Between a gearbox 34 mm in diameter and a wider motor, this piece joins the two and takes the motor's 57 mNm. From the gearbox joint face, it enters a 25 mm bore and ends 4.7 mm in front, where it backs a thrust washer; four radial 2 mm pins cross it there, 2.5 mm in front of the joint, and four M2.5 tie screws clamp it on a 29.5 mm circle from 0 degrees, midway between the pins. The motor's 44.37 mm base seats 15 mm behind the joint with its 13 mm nose pointing 6 mm forward, held by three M2 screws at 45, 165 and 285 degrees and a 2 mm dowel at 225 on a 40 mm circle, and a 48 mm cover joins at 21 mm with three M3 screws on a 51 mm circle at 90, 218 and 315 degrees; room is 66 mm across, and 20,000 are needed a year.

The shape is a bell with ears and inner bosses, which would waste much metal if cut from bar. Die-cast A380 gives it directly at this volume. The die parts at the rear face, with 1.5 degrees of draft on the outer wall and ears, 3 on the inner walls, and 2 on the spigot and the bosses.

Machining is kept to seats, joint faces and holes. The 24.97 mm spigot and the 44.4 mm motor seat are turned from 0.4 mm of stock, because they line up pinion and gears.

The tie screws' heads stand on a floor 4 mm behind the joint, so they are reached through the open bell before the motor goes in. Four bosses rise to the motor's seat, three tapped M2 and one reamed for the dowel.

The radial pin holes are 2.3 mm, free on the pins, since the spigot already centres. The ears are 13 mm long, tapped through for M3 and blended into the wall. At the seat's floor that wall is 1.6 mm thick.

The model, in CadQuery:

```python
"""Motor flange."""

from math import cos, radians, sin, tan
import cadquery as cq

LEAD_IN = 0.3
STOCK = 0.4  # on the castings' machined faces
FLANGE_L = 17
MOUNT_ANGLE = 45
SPIGOT_D, SPIGOT_PLAY, SPIGOT_END = 25, 0.03, 25.7
IN_FACE = 5
IN_CARRIER_T = 3
MID_FACE = 12
MID_CARRIER_T = 4
SLOW_FACE = 9
OUT_CARRIER_T = 7
CARRIER_GAP = 0.5
END_PLAY = 0.2
WASHER_T = 0.5
OUT_CARRIER_Z = SPIGOT_END + WASHER_T + CARRIER_GAP
STAGE3_Z = OUT_CARRIER_Z + OUT_CARRIER_T + END_PLAY
MID_CARRIER_Z = STAGE3_Z + SLOW_FACE + END_PLAY
STAGE2_Z = MID_CARRIER_Z + MID_CARRIER_T + END_PLAY
IN_CARRIER_Z = STAGE2_Z + MID_FACE + END_PLAY
STAGE1_Z = IN_CARRIER_Z + IN_CARRIER_T + END_PLAY
REAR_WASHER_Z = STAGE1_Z + IN_FACE + END_PLAY
HOUSING_D = 34
FRONT_RING_L = 30
REAR_RING_L = 25.5
KEY_PIN_L = 6
KEY_PIN_BACK = 2.2
KEY_HOLE = 2.3
GASKET_T = 0.3
TIE_PCD = 29.5
TIE_HOLE = 2.7
DOWEL_D = 2
DOWEL_DRILLED = 5.5
DOWEL_TIGHT = DOWEL_D
FRONT_RING_Z = FLANGE_L + GASKET_T
REAR_RING_Z = FRONT_RING_Z + FRONT_RING_L
BELL_Z = REAR_RING_Z + REAR_RING_L + GASKET_T
KEY_PIN_Z = BELL_Z - GASKET_T - KEY_PIN_BACK
BELL_SPIGOT = BELL_Z - REAR_WASHER_Z - WASHER_T
BELL_D, BELL_L, BELL_CONE, BELL_BLEND, BELL_DRAFT = 48, 21, 6.3, 3, 1.5
EAR_PCD, EAR_D, EAR_L, EAR_SPLAY, EAR_FLANK, EAR_BLEND, EAR_ANGLES = 51, 6.6, 13, 20, 5.5, 0.7, (-45, -142, 90)
EAR_ROOT, BOSS_ROOT = 1.2, 0.8  # cast blends
PAD_W, PAD_L, PAD_X, PAD_SLOPE = 15, 9, 24.3, 7
BELL_FLOOR, BELL_FLOOR_D, BELL_BORE, BELL_KNEE, CORE_DRAFT = 4, 38, 19, 7, 3
SEAT_D, SEAT_Z, SEAT_LEAD_IN = 44.4, 15, 0.6
BASE_PCD, BASE_ANGLES, BASE_DOWEL_ANGLE, BASE_BOSS_D = 40, (45, 165, 285), 225, 4.4  # the dowel lets the motor in one way only
SMALL_THREAD = 2
SMALL_DEPTH = 5.2
SMALL_DRILLED = 6.6
COVER_THREAD = 3
PITCH = {2: 0.4, 2.5: 0.45, 3: 0.5, 5: 0.8, 6: 1}


def polar(radius, angle):
    return radius * cos(radians(angle)), radius * sin(radians(angle))


def lean(height, draft):
    return height * tan(radians(draft))


def bolt_circle(diameter, count, start=0):
    return [polar(diameter / 2, start + 360 * k / count) for k in range(count)]


TIES = bolt_circle(TIE_PCD, 4)
KEY_ANGLES = [MOUNT_ANGLE + 90 * k for k in range(4)]
EARS = [polar(EAR_PCD / 2, angle) for angle in EAR_ANGLES]
BASE_SCREWS, BASE_DOWEL = [polar(BASE_PCD / 2, angle) for angle in BASE_ANGLES], polar(BASE_PCD / 2, BASE_DOWEL_ANGLE)


def half_section(*corners):
    """Half of a round piece's section, from corners (diameter, z) or (diameter, z, fillet radius)."""
    section = cq.Sketch().polygon([(c[0] / 2, c[1]) for c in (*corners, corners[0])])
    for d, z, radius in (c for c in corners if len(c) == 3):
        corner = cq.selectors.NearestToPointSelector((d / 2, z, 0))
        section = section.reset().vertices(corner).fillet(radius)
    return section.reset()


def turned(*corners):
    return cq.Workplane("XZ").placeSketch(half_section(*corners)).revolve(360, (0, 0, 0), (0, 1, 0))


def blind_hole(d, depth):
    """A drilled hole along +z, with the drill's point."""
    return turned((0, 0), (d, 0), (d, depth), (0, depth + lean(d / 2, 20)))


def tapped_hole(thread, depth, drilled):
    core = thread - PITCH[thread]
    return turned((0, 0), (thread, 0), (thread, depth), (core, depth), (core, drilled), (0, drilled + lean(core / 2, 20)))


def downward(tool, points, z):
    flipped = tool.rotate((0, 0, 0), (1, 0, 0), 180)
    return [flipped.translate((x, y, z)) for x, y in points]


def around(piece, angles):
    return [piece.rotate((0, 0, 0), (0, 0, 1), angle) for angle in angles]


def joints(body, pieces, top):
    """The edges below top where the pieces of a body meet: those that no piece had by itself."""
    own = cq.Compound.makeCompound([e for piece in pieces for e in piece.edges().vals()])
    return body.edges().filter(
        lambda e: e.Center().z < top
        and cq.Vertex.makeVertex(*e.positionAt(0.5).toTuple()).distance(own) > 0.001
    )


def ear_outline(plane):
    """A screw ear on +x, its flanks splayed into the wall."""
    x, y = polar(EAR_D / 2, 90 - EAR_SPLAY)
    x += EAR_PCD / 2
    dx, dy = polar(EAR_FLANK, 180 - EAR_SPLAY)
    return (
        cq.Workplane(plane)
        .moveTo(x, -y)
        .threePointArc(((EAR_PCD + EAR_D) / 2, 0), (x, y))
        .lineTo(x + dx, y + dy)
        .lineTo(x + dx, -y - dy)
        .close()
    )


def motor_flange_casting():
    """The bell as it leaves the die, which parts at the rear face."""
    top, foot = BELL_L + STOCK, -BELL_SPIGOT - STOCK
    spigot, mouth = SPIGOT_D + 2 * STOCK, SEAT_D - 2 * STOCK + 2 * lean(3, CORE_DRAFT)

    core = turned(
        (0, foot), (BELL_BORE, foot), (BELL_BORE + 2 * lean(BELL_FLOOR - foot, CORE_DRAFT), BELL_FLOOR, 0.8),
        (BELL_FLOOR_D, BELL_FLOOR, 1), (mouth - 2 * lean(top - BELL_KNEE, CORE_DRAFT), BELL_KNEE, 1.5), (mouth, top), (0, top))
    boss_w = BASE_BOSS_D + 2 * lean(SEAT_Z, 2)
    boss = (
        cq.Workplane("XY")
        .center((BASE_PCD + BASE_BOSS_D) / 2, 0)
        .slot2D(BASE_BOSS_D + boss_w, boss_w)
        .extrude(SEAT_Z + STOCK, taper=2)
    )
    bosses = around(boss, (*BASE_ANGLES, BASE_DOWEL_ANGLE))
    room = core
    for boss in bosses:
        room = room.cut(boss)
    room = joints(room, [core, *bosses], SEAT_Z).fillet(BOSS_ROOT)

    rear = cq.Plane(origin=(0, 0, top), xDir=(1, 0, 0), normal=(0, 0, -1))
    ear = ear_outline(rear).extrude(EAR_L + STOCK, taper=BELL_DRAFT).faces("<Z").edges().fillet(EAR_BLEND)
    ears = around(ear, EAR_ANGLES)

    shell = turned(
        (0, foot), (spigot - 2 * lean(BELL_SPIGOT, 2), foot), (spigot, -STOCK, 0.8), (HOUSING_D - 2 * STOCK, -STOCK),
        (BELL_D - 2 * lean(top - BELL_CONE, BELL_DRAFT), BELL_CONE, BELL_BLEND), (BELL_D, top), (0, top))
    bell = shell
    for ear in ears:
        bell = bell.union(ear)
    bell = joints(bell, [shell, *ears], BELL_L).fillet(EAR_ROOT)

    pad = (
        cq.Workplane(cq.Plane(origin=(PAD_X - 3, 0, top), xDir=(1, 0, 0), normal=(0, 0, -1)))
        .placeSketch(cq.Sketch().rect(6, PAD_W).vertices().fillet(2).reset())
        .extrude(PAD_L, taper=PAD_SLOPE)
    )
    return bell.union(pad).cut(room)


spigot, far, c = SPIGOT_D - SPIGOT_PLAY, 2 * BELL_D, LEAD_IN
bell = (
    motor_flange_casting()
    .cut(turned((0, -BELL_SPIGOT), (spigot - 2 * c, -BELL_SPIGOT), (spigot, c - BELL_SPIGOT), (spigot, 0),
                (far, 0), (far, -BELL_L), (0, -BELL_L)))
    .cut(turned((0, SEAT_Z), (SEAT_D, SEAT_Z), (SEAT_D, BELL_L - SEAT_LEAD_IN), (SEAT_D + 2 * SEAT_LEAD_IN, BELL_L),
                (far, BELL_L), (far, 2 * BELL_L), (0, 2 * BELL_L)))
    .cut(cq.Workplane("XY").pushPoints(TIES).circle(TIE_HOLE / 2).extrude(BELL_L, both=True))
    .cut(cq.Workplane("XY", origin=(0, 0, BELL_L)).pushPoints(EARS).circle(COVER_THREAD / 2).extrude(-(EAR_L + EAR_ROOT)))
)
key_hole = (
    cq.Workplane("YZ", origin=(SPIGOT_D / 2, 0, KEY_PIN_Z - BELL_Z))
    .circle(KEY_HOLE / 2)
    .extrude(KEY_PIN_L, both=True)
)
for hole in (
    *downward(tapped_hole(SMALL_THREAD, SMALL_DEPTH, SMALL_DRILLED), BASE_SCREWS, SEAT_Z),
    *downward(blind_hole(DOWEL_TIGHT, DOWEL_DRILLED), [BASE_DOWEL], SEAT_Z),
    *around(key_hole, KEY_ANGLES),
):
    bell = bell.cut(hole)

result = bell
```
